We want the jet pump's shaft, seals and bearings to leave the boat astern as one unit. You design its housing.

Datum: the forward face of its collar, which bears on a nylon duct. Ahead of it lies a 35 mm bore to 57 mm, then a slotted nut, M35 x 1.5, 9 long. A drain to the bilge, 3 mm wide and at least 3 mm deep, runs along the underside of the bore from 15.4 mm to its forward end. Behind it the duct has a hexagonal pocket, 40.6 across flats and 44.6 over its corners, which resists the nut's torque. The pump's inflow passes there, within 36 mm.

Inside, from the datum forward: two lip seals 15 x 24 x 7, end to end; a gap; two bearings 12 x 28 x 8 at 21 and 53, with a spacer between their outer rings; and a 28 mm bore circlip. The shaft is 15 mm in the seals. Thrust is 250 N forward. Two 32 x 2 O-rings seal the bore, and leaked water must drain before it reaches the bearings. Sea water. 100 a year.

Seals and bearings share one axis, so all their seats and the shank are turned in one chucking, from 6061 aluminium, hard anodised against sea water.

The shank is 34.96 mm, a slip fit that also carries the thread. Grooves for the O-rings lie just ahead of the collar, cut to 32 mm, which leaves 4 mm of wall over the seals.

Between seals and bearings, 17.5 mm ahead of the datum, four 3 mm holes open into an outer groove. Water that passes the lips runs out there.

The 28 mm bore starts at a shoulder behind the first bearing, so both bearings and the spacer go in from the front and the circlip shuts them in. It also takes the forward thrust. Its groove lies under the thread, where some 1.9 mm of wall remains.

The collar is milled to 40 mm across flats. Its tail tapers to 21 mm, to part the inflow smoothly, with a 16 mm hole that clears the shaft.

The part in CadQuery (millimetres):

```python
"""Shaft cartridge: z runs forward along its axis, and the datum, the collar's forward face, lies at z = 226.

x points to port and y up.
"""

import math

import cadquery as cq

BODY_D = 15
BEARING, BEARING_X, SEAL, SEAL_X = (12, 28, 8), (247, 279), (BODY_D, 24, 7), (226, 233)  # 6001 bearings
BEARING_END = BEARING_X[1] + BEARING[2]
BORE_GROOVE = (29.4, 1.3)
CARTRIDGE_D = 35
COLLAR_D = 44
CARTRIDGE_X = (190, 226, 293)
COLLAR_AF = 40
CARTRIDGE_ROOT, CARTRIDGE_SEALS, CARTRIDGE_GROOVE = 32, (229, 235), 2.65  # grooves for two 32 x 2 O-rings
WEEP_X = 243.5
WEEP_D = 3
WEEP_GROOVE = 4.15
CARTRIDGE_SHANK = CARTRIDGE_D - 0.04  # a slip fit in its seats, and the major diameter of its 6g thread
CARTRIDGE_OUTSIDE = [
    (21, CARTRIDGE_X[0]),
    (COLLAR_D, 214),
    (COLLAR_D, CARTRIDGE_X[1]),
    (CARTRIDGE_SHANK, CARTRIDGE_X[1]),
    (CARTRIDGE_SHANK, CARTRIDGE_X[2] - 1),
    (CARTRIDGE_D - 2, CARTRIDGE_X[2]),
]
CARTRIDGE_INSIDE = [
    (BODY_D + 1, CARTRIDGE_X[0]),
    (BODY_D + 1, SEAL_X[0]),
    (SEAL[1], SEAL_X[0]),
    (SEAL[1], BEARING_X[0] - 1),
    (SEAL[1] + 1, BEARING_X[0]),
    (BEARING[1], BEARING_X[0]),
    (BEARING[1], CARTRIDGE_X[2] - 1),
    (BEARING[1] + 1, CARTRIDGE_X[2]),
]


def turned(outside, inside):
    """A body of revolution about Z from its outer and inner outlines, each as (diameter, z) with z rising."""
    points = [(d / 2, z) for d, z in [*outside, *inside[::-1]]]
    return cq.Workplane("XZ").polyline(points).close().revolve(360, (0, 0, 0), (0, 1, 0))


def tube(bore_d, d, z0, z1):
    return cq.Workplane("XY", origin=(0, 0, z0)).circle(d / 2).circle(bore_d / 2).extrude(z1 - z0)


cartridge = turned(CARTRIDGE_OUTSIDE, CARTRIDGE_INSIDE)

collar_flats = (
    cq.Workplane("XY", origin=(0, 0, CARTRIDGE_X[0]))
    .circle(COLLAR_D)
    .polygon(6, COLLAR_AF / math.cos(math.radians(30)))
    .extrude(CARTRIDGE_X[1] - CARTRIDGE_X[0])
)
cartridge = cartridge.cut(collar_flats)

bore_groove = cq.Workplane("XY", origin=(0, 0, BEARING_END)).circle(BORE_GROOVE[0] / 2).extrude(BORE_GROOVE[1])
cartridge = cartridge.cut(bore_groove)

for x, width in (*((x, CARTRIDGE_GROOVE) for x in CARTRIDGE_SEALS), (WEEP_X - WEEP_GROOVE / 2, WEEP_GROOVE)):
    cartridge = cartridge.cut(tube(CARTRIDGE_ROOT, COLLAR_D, x, x + width))

for plane in ("YZ", "XZ"):
    weep_holes = (
        cq.Workplane(plane, origin=(0, 0, WEEP_X))
        .circle(WEEP_D / 2)
        .extrude(CARTRIDGE_ROOT / 2 + 1, both=True)
    )
    cartridge = cartridge.cut(weep_holes)

result = cartridge
```
